A canister cap for solvent waste needs a hand-turned ring, 5,000 a year, that screws onto a GPI 63-415 neck (pitch 4.23 mm, crests 61.62 to 62.51, root up to 60.12) and clamps a PTFE body onto its rim while that body stands still. Taking the top face of the body's flange as datum, the flange is 60.2 mm across and enters from below through the ring's thread, the neck's rim lies 3.8 mm below, and above the datum the body is 52 mm across up to 2.8 mm, where a retaining bead begins to slope out to 53 mm at 4.0. The hand gives 3 to 5 N m, which puts up to 550 N on the flange; the ring meets splashes of solvent, is autoclaved loose at 121 °C, and has 80 mm of room across.

Splashes and 121 °C suit PP, and a threaded ring in this number suits injection moulding. It is moulded as a closed cap from a central sprue, and the opening is then bored to 52.4 mm. Boring holds the two fits that matter: 0.2 mm of play a side on the body, and 0.3 mm of overlap under the bead.

The shoulder is 2.8 mm thick, to fit between flange and bead. At 550 N it carries 2.8 N per mm of wall, 3.35 mm out, or about 7 MPa in bending.

The neck thread lies in a 63 mm bore, drawn plain. Outside, the ring is 72 mm across with 1° of draft. At 5 N m the hand pulls 139 N at that radius, so 96 grooves, 0.5 mm deep, give grip. They run out over the rounded shoulder, so the tool draws off upward. Twenty-five notches above the foot hold the ring while the threaded mould core unscrews.

CAD program (CadQuery, mm):

```python
"""Collar. Ribbed union nut, standing on its rim at z = 0; the top face of the body's flange, the brief's datum, is at z = 14.7."""

from math import radians, tan
import cadquery as cq

NECK_D = 63
COLLAR_D, COLLAR_H, SHOULDER_R, DRAFT = 72, 17.5, 3, 1
SHOULDER_T, CEILING_R, NECK_LEAD = 2.8, 1.1, 0.6
RIBS, GAP_R, GAP_DEPTH, BAND_TOP = 96, 0.7, 0.5, 2.3  # round gaps between the grip ribs
FOOT_H, FOOT_STEP = 0.6, 0.5
TEETH, TOOTH_L, TOOTH_H, TOOTH_DEPTH = 25, 2.4, 0.8, 0.4  # ratchet that holds the collar while its mould core unscrews
PLAY = 0.2  # of the bored opening on the PTFE body, a side
CORE_D = 52


def slope(angle):
    return tan(radians(angle))


CEILING = COLLAR_H - SHOULDER_T
OPENING_D = CORE_D + 2 * PLAY

r, bore_r, opening_r = COLLAR_D / 2, NECK_D / 2, OPENING_D / 2
foot_r, top_r = r - FOOT_STEP, r - (COLLAR_H - FOOT_H) * slope(DRAFT)

# runs up from the band and fades out over the shoulder
out, over = GAP_R - GAP_DEPTH, COLLAR_H + GAP_R + GAP_DEPTH / 2
path = cq.Wire.makePolygon(
    [cq.Vector(r + out, 0, BAND_TOP), cq.Vector(top_r + out, 0, over), cq.Vector(bore_r, 0, over)]
).fillet(SHOULDER_R + GAP_R)
gap_plane = cq.Plane(
    origin=(r + out, 0, BAND_TOP),
    xDir=(over - BAND_TOP, 0, r - top_r),
    normal=(top_r - r, 0, over - BAND_TOP),
)
gap = cq.Workplane(gap_plane).circle(GAP_R).sweep(path)

notch = (
    cq.Workplane("YZ")
    .polyline([(-TOOTH_L, 0), (0, 0), (0, TOOTH_H), (-TOOTH_L / 2, TOOTH_H)])
    .close()
    .extrude(2 * TOOTH_DEPTH)
)

section = (
    cq.Sketch()
    .polygon([
        (bore_r + NECK_LEAD, 0), (foot_r - FOOT_H * slope(DRAFT), 0), (foot_r, FOOT_H), (r, FOOT_H),
        (top_r, COLLAR_H), (opening_r, COLLAR_H), (opening_r, CEILING), (bore_r, CEILING),
        (bore_r, NECK_LEAD), (bore_r + NECK_LEAD, 0),
    ])
    .vertices(cq.selectors.NearestToPointSelector((top_r, COLLAR_H, 0)))
    .fillet(SHOULDER_R)
    .reset()
    .vertices(cq.selectors.NearestToPointSelector((bore_r, CEILING, 0)))
    .fillet(CEILING_R)
    .reset()
)

gaps = (
    cq.Workplane("XY")
    .polarArray(0, 0, 360, RIBS)
    .eachpoint(lambda loc: gap.val().moved(loc), True)
)
notches = (
    cq.Workplane("XY", origin=(0, 0, FOOT_H))
    .polarArray(r - TOOTH_DEPTH, 90 / TEETH, 360, TEETH)
    .eachpoint(lambda loc: notch.val().moved(loc), True)
)

collar = cq.Workplane("XZ").placeSketch(section).revolve().cut(gaps).cut(notches)

result = collar
```
